Each suspension arm of a mobile robot ends above a small swivel caster, and the arm is only a 12 mm steel plate on edge. Please design the seat that joins the two.

Take the swivel axis as datum, x outboard, y along the arm. The caster has a top plate of 80 × 100, 5 thick, with four holes for M8 at (±30, ±38), screwed from below. The arm stands on your part from x = 7 to 19, and has a downward tenon 40 long and 9 deep, centred on y = 0. It is S355 and can be welded.

The caster pushes up with 1.4 kN, and up to double that over a step. Its wheels trail 18 mm off the axis in any direction. Arm and seat are fed together through a wall: the arm through an upright slot, the seat through an opening across it, 88 wide and 24 high. There is a left and a right arm; we need 300 seats a year.

A flat plate does the job: 80 × 104 × 10, laser-cut from S355 like the arm it is welded to. Its width leaves 4 mm a side in the opening.

The thickness comes from the threads. The caster is screwed from below, so the plate itself is tapped M8, and 10 mm gives eight turns. Strength then follows. The far pair of screws lies 37 mm from the arm's face. With the wheels trailing toward them they take 80% of the load. That makes 41 Nm, and on the 64 mm of plate beside the slot it is 39 MPa, or 78 over a step.

A slot of 12.2 × 40.2 takes the tenon with 0.1 mm of play a side, and so places the plate for welding. The welds run along both sides of the arm and not across it, where they would cross the line of its bending stress. The threads are cut after welding.

The screw pattern is symmetrical, so a half turn makes the same piece fit the other arm.

The part in FreeCAD (millimetres):

```python
"""Caster pad. Welded under the rocker's tail along both its sides, and not across it; the origin is on the caster's swivel."""

import FreeCAD as App
import Part
from FreeCAD import Vector

CASTER_X = 230
CASTER_HOLES = (30, 38)
TENON = 40
TENON_PLAY = 0.2
ROCKER_X = 237
ROCKER_T = 12
CASTER_PAD = (80, 104, 10)
SIDES = (1, -1)  # right and left, or front and rear


def corners(x, y, centre=(0, 0)):
    return [(centre[0] + sx * x, centre[1] + sy * y) for sy in SIDES for sx in SIDES]


PAD_SLOT = (ROCKER_X + ROCKER_T / 2 - CASTER_X, 0)


def centred_box(length, width, height, centre=(0, 0)):
    corner = Vector(centre[0] - length / 2, centre[1] - width / 2, 0)
    return Part.makeBox(length, width, height, corner)


def caster_pad_blank():
    blank = centred_box(*CASTER_PAD)
    upright = [e for e in blank.Edges if e.BoundBox.ZLength > CASTER_PAD[2] / 2]
    blank = blank.makeFillet(6, upright)
    slot = centred_box(ROCKER_T + TENON_PLAY, TENON + TENON_PLAY, CASTER_PAD[2], PAD_SLOT)
    return blank.cut(slot)


pad = caster_pad_blank()
for x, y in corners(*CASTER_HOLES):
    pad = pad.cut(Part.makeCylinder(8 / 2, CASTER_PAD[2], Vector(x, y, 0)))

result = pad
Part.show(result)
```
